The surface of a bedside table is a square board with a thicker rim built up beneath it.

- Finished size with 1 mm edging: 500 x 500 mm.
- Four rim strips, 60 mm wide, are glued under the edges. Each is located by two 8 mm dowels that enter the board by 10 mm. From the board's centre, the dowels are 219 mm out towards the edge and 160 mm to either side along it.
- Two of the strips also carry the holes for the cabinet walls, so the dowels must place them accurately.
- The walls support the top on two sides, 470 mm apart.
- 500 N rests on it, spread out. It also takes lamps, books and wiped-up spills in a dry room.
- No hole may show on the upper face.
- 2,000 are needed a year.

Ignoring any help from the strips, 500 N over the 470 mm span gives 500 x 470 / 8 over 498 x 15² / 6, or 1.6 N/mm². A 15 mm MDF board bears that many times over, and the strips add stiffness where the rim is free.

The upper face is melamine, which wipes clean. Melamine would not hold white glue, so the underside has a balancing paper that does; it also keeps the board from cupping.

The board is sawn oversize, then bored and routed to 498 mm square in one set-up. Edges and dowel holes share the same zero, so the strips end up in line with the rim. The eight holes are 8 mm across and 11 mm deep: 1 mm of room for glue below each dowel, and 4 mm of board left above it.

The part in OpenSCAD (millimetres):

```openscad
// Top board. Melamine on top; the underside has a balancing paper that takes glue.

$fn = 96;

SIZE = 500;
BOARD = 15;
BAND = 1;
STRIP_W = 60;
STRIP_DOWELS = [-160, 160];  // along each strip; they locate it on the top board
CORE = SIZE - 2 * BAND;
STRIP_AT = (CORE - STRIP_W) / 2;
DOWEL_D = 8;
DOWEL_IN_FACE = 10;
DOWEL_FACE_DEEP = DOWEL_IN_FACE + 1;
TOP_DOWELS = [
    for (s = [-1, 1], x = STRIP_DOWELS) [x, s * STRIP_AT],
    for (s = [-1, 1], y = STRIP_DOWELS) [s * STRIP_AT, y]
];
eps = 0.01;

module dowel_holes() {
    for (p = TOP_DOWELS)
        translate([p[0], p[1], -eps])
            cylinder(d = DOWEL_D, h = DOWEL_FACE_DEEP + eps);
}

difference() {
    translate([-CORE / 2, -CORE / 2, 0])
        cube([CORE, CORE, BOARD]);
    dowel_holes();
}
```
